- Forms the chamber over one pump diaphragm and holds two flap valves.
- Datum: head axis, crankcase's outer face; depths inward, x toward the outlet.
- Crankcase: seat 61 mm across, 10.5 deep; three stop pockets 9.5 across, 9.5 deep, on radius 30.5 at 0, 150 and 210°. The diaphragm's rim must be squeezed to 1.0 mm.
- A housing cover clamps from depth 0. Its 4 mm ports: inlet (−12, −4), outlet (12, −4). Its recess for the outlet flap's lift: 12 mm across, 0.5 deep, at (12, 0).
- Valves: bead 17.6 mm outside, 14 inside, 2 high, squeezed about a fifth; flap 0.8 thick, 6.8 across, on a 3 mm tongue, lifting 1.25. The inlet flap seats on the housing cover.
- Moving disc at top of stroke: 38 mm across, underside at depth 7.0, 3.7 high out to radius 8, 1.4 at its rim; it rocks. The diaphragm slopes from radius 18 down to 26.2.
- Dead volume: about 0.8 cm³ at most.
- Up to 1.1 bar; 12,000 a year.

Dead volume limits the vacuum, so the chamber copies the disc and diaphragm at the top of the stroke, 0.2 mm clear in the middle. Two channels about 2.4 mm wide and 0.6 deep lead outward from the ports and keep them open there.

At 12,000 a year a die pays. I cast the cover in A380, then machine the clamping face, chamber and valve side.

Three lugs, 9.2 mm across, rest on the crankcase's stops. The cover is 9.5 mm thick in a 10.5 mm seat, so the rim gets exactly 1.0 mm whatever the screws' torque. The uneven angles allow one position only, so inlet and outlet can't be swapped.

The valve pockets are 18.3 mm across and 1.55 deep, which squeezes the 2 mm bead by 22%. The inlet pocket keeps an island, cut out only 0.5 mm round the flap and 2.05 deep, as that room is dead volume too. The 4 mm inlet port opens mostly beside the flap, which can't close it.

A groove 4.5 mm deep near the edge keeps the casting's walls even.

CAD program (CadQuery, mm):

```python
"""Head cover. Inlet on -x, outlet on +x. The housing cover clamps its three lugs to the crankcase, metal on metal.
z = 0 is the clamping face on the diaphragm, at depth 9.5; z points outward, so the crankcase's outer face is at z = 9.5."""

import math
import cadquery as cq

CORE_DRAFT = 3
SEAT_D = 61
THROW = 2.5  # half the 5 mm stroke
BEND_OUT = 26.2
ROLL = 8
HEAD_D, HEAD_T = 60.8, 9.5
STOP_ANGLES = (0, 150, 210)
STOP_D = 9.2
DISC_D, DISC_EDGE, DISC_FLAT, DISC_T = 38, 1.4, 16, 3.7
TOP_GAP, ROCK_GAP = 0.2, 0.35
CHANNEL_W, CHANNEL_H, CHANNEL_TO = 3, 0.6, 17.5
VALVE_BORE = 14
VALVE_T = 0.8
LOBE_D = 6.8
TONGUE_W = 3
POCKET_D, ISLAND_D, POCKET_H = 18.3, 13.2, 1.55  # the valve's bead is squeezed 22%
LIFT = 1.25
FLAP_ROOT = 5.5
FLAP_GAP = 0.5
PORT_D = 4
PORT_OFF = 4
CHAMBER = [(BEND_OUT + 2, 0), (BEND_OUT, 0, ROLL), (DISC_D / 2 + 1.4, THROW - 0.35, 1.5), (DISC_D / 2 + 0.35, THROW + DISC_EDGE + ROCK_GAP - 0.1, 0.5),
           (DISC_FLAT / 2, DISC_T + THROW + TOP_GAP), (0, DISC_T + THROW + TOP_GAP)]
PORT_X = 12
HEAD_PORTS = [(-PORT_X, 0), (PORT_X, 0)]
VALVE_PLACES = [(-PORT_X, -PORT_OFF), (PORT_X, 0)]  # the gas leaves beside each flap, which can't cover that port when open


def polar(r, angle):
    return r * math.cos(math.radians(angle)), r * math.sin(math.radians(angle))


def outline(points):
    """A polygon sketch; a third number rounds that corner."""
    corners = [p[:2] for p in points]
    s = cq.Sketch().polygon(corners + corners[:1])
    for p in points:
        if len(p) > 2:
            s = s.reset().vertices(cq.selectors.NearestToPointSelector((*p[:2], 0))).fillet(p[2])
    return s.reset()


def revolved(points):
    """An (r, z) outline, revolved about z."""
    return cq.Workplane("XZ").placeSketch(outline(points)).revolve(360, (0, 0, 0), (0, 1, 0))


def chamber(rise=0):
    return revolved([(0, -2), (CHAMBER[0][0], -2), *[(r, z + rise, *bend) for r, z, *bend in CHAMBER]])


def gas_channels():
    """They keep both ports open past the clamping disc at the top of the stroke."""
    return (
        cq.Workplane("XY")
        .rarray(PORT_X + CHANNEL_TO, 1, 2, 1)
        .slot2D(CHANNEL_TO - PORT_X + CHANNEL_W, CHANNEL_W)
        .extrude(HEAD_T, taper=CORE_DRAFT)
        .intersect(chamber(CHANNEL_H))
    )


lug = cq.Solid.makeCone(STOP_D / 2, STOP_D / 2 - 0.25, HEAD_T)
lugs = (
    cq.Workplane("XY")
    .pushPoints([polar(SEAT_D / 2, a) for a in STOP_ANGLES])
    .eachpoint(lambda loc: lug.moved(loc))
)

body = (
    revolved([(0, 0), (0, HEAD_T), (23, HEAD_T), (23.5, 5, 1), (26.5, 5, 1), (27, HEAD_T), (HEAD_D / 2 - 0.25, HEAD_T), (HEAD_D / 2, 0)])
    .union(lugs)
    .cut(chamber())
    .cut(gas_channels())
)

inlet_x, inlet_y = VALVE_PLACES[0]
result = (
    body.copyWorkplane(cq.Workplane("XY", origin=(0, 0, HEAD_T)))
    .pushPoints([VALVE_PLACES[1]])
    .hole(POCKET_D, POCKET_H)
    .pushPoints([VALVE_PLACES[0]])
    .circle(POCKET_D / 2)
    .circle(ISLAND_D / 2)
    .cutBlind(-POCKET_H)
    # the inlet flap's room is dead space, and fits it closely
    .pushPoints([VALVE_PLACES[0]])
    .circle(LOBE_D / 2 + FLAP_GAP)
    .cutBlind(-VALVE_T - LIFT)
    .pushPoints([(inlet_x - FLAP_ROOT / 2, inlet_y)])
    .slot2D(FLAP_ROOT - 3 + TONGUE_W + 2 * FLAP_GAP, TONGUE_W + 2 * FLAP_GAP)
    .cutBlind(-VALVE_T - LIFT)
    .pushPoints([(inlet_x - VALVE_BORE / 4, inlet_y)])
    .rect(VALVE_BORE / 2, TONGUE_W + 2 * FLAP_GAP)
    .cutBlind(-POCKET_H)
    .pushPoints(HEAD_PORTS)
    .hole(PORT_D)
)
```
